Subject: the tread of a return roller that steers its own belt. Two rollers form a shallow V, 400 treads a year.

The steel core is 113.1 mm in diameter over its primer and 755 mm long. Measure from the end nearest the belt's middle. A centred belt's edge lies 683 mm along; when it drifts, the edge moves further out. The job is this: the more a belt covers the outer part of the roller, the harder that part must hold it back, so that the belt drags the roller's end forward. Over the inner part the belt should simply roll.

Belt load is up to 1,000 N at 3 m/s, with water and abrasive grit between belt and tread, from -20 to +40 °C. The tread must not come loose from the core. Stay within 140 mm in diameter.

A surface that turns slower than the belt holds it back, so the outer end gets a smaller diameter. The tread is a plain 130 mm for the first 490 mm, then tapers by 0.5 degrees over the last 265. The radius falls by 2.3 mm, which makes the end 3.6% slower. A centred belt covers 193 mm of the taper, so drift either way changes the drag.

The taper always slips, so it must resist abrasion. I use polyurethane of 85 Shore A, cast straight onto the primed core so that it bonds. It is 8.4 mm thick, and still 6.1 at the outer end.

Water would let the belt float over the taper. Five shallow V grooves of each hand, 2 mm wide and 1.2 deep, cross there and lead it out; they are shallow enough to strip from the mould. A ring groove marks the taper's start. The tread is cast 1 mm oversize and turned true.

The part in CadQuery (millimetres):

```python
"""Lagging. stock: what is cast on the tread, to be turned off."""

from math import radians, tan
import cadquery as cq

ROLLER_D = 130
ROLLER_L = 755
TAPER_L, TAPER = 265, 0.5
GROOVES, GROOVE_W, GROOVE_DEPTH, RING_DEPTH = 5, 2, 1.2, 1.5
SHELL_D = 113
PRIMER = 0.05


def stepped(*lengths):
    """The (radius, z) outline of a shaft from its (diameter, start, end); a gap between two lengths is a ramp."""
    return [(d / 2, z) for d, start, end in lengths for z in (start, end)]


TAPER_AT = ROLLER_L - TAPER_L
TREAD = [*stepped((ROLLER_D, 0, TAPER_AT - GROOVE_W / 2)), (ROLLER_D / 2 - RING_DEPTH, TAPER_AT),
         (ROLLER_D / 2, TAPER_AT + GROOVE_W / 2), (ROLLER_D / 2 - TAPER_L * tan(radians(TAPER)), ROLLER_L)]
stock = 0

r, bore = ROLLER_D / 2, SHELL_D / 2 + PRIMER
lagging = (
    cq.Workplane("XZ")
    .polyline([(bore, 0), *[(radius + stock, z) for radius, z in TREAD], (bore, ROLLER_L)])
    .close()
    .revolve(360, (0, 0, 0), (0, 1, 0))
)
for left in (False, True):  # crossed V grooves shed water from the taper
    path = cq.Wire.makeHelix(GROOVES * TAPER_L, TAPER_L + GROOVE_W, r, center=cq.Vector(0, 0, TAPER_AT),
                             angle=-TAPER, lefthand=left)
    groove = (
        cq.Workplane("XY", origin=(0, 0, TAPER_AT))
        .polyline([(r - GROOVE_DEPTH, 0), (r + GROOVE_DEPTH, -GROOVE_W), (r + GROOVE_DEPTH, GROOVE_W)])
        .close()
        .sweep(path, isFrenet=True)
    )
    grooves = [groove.rotate((0, 0, 0), (0, 0, 1), (left + 2 * i) * 180 / GROOVES).val() for i in range(GROOVES)]
    lagging = lagging.cut(cq.Compound.makeCompound(grooves))

result = lagging
```
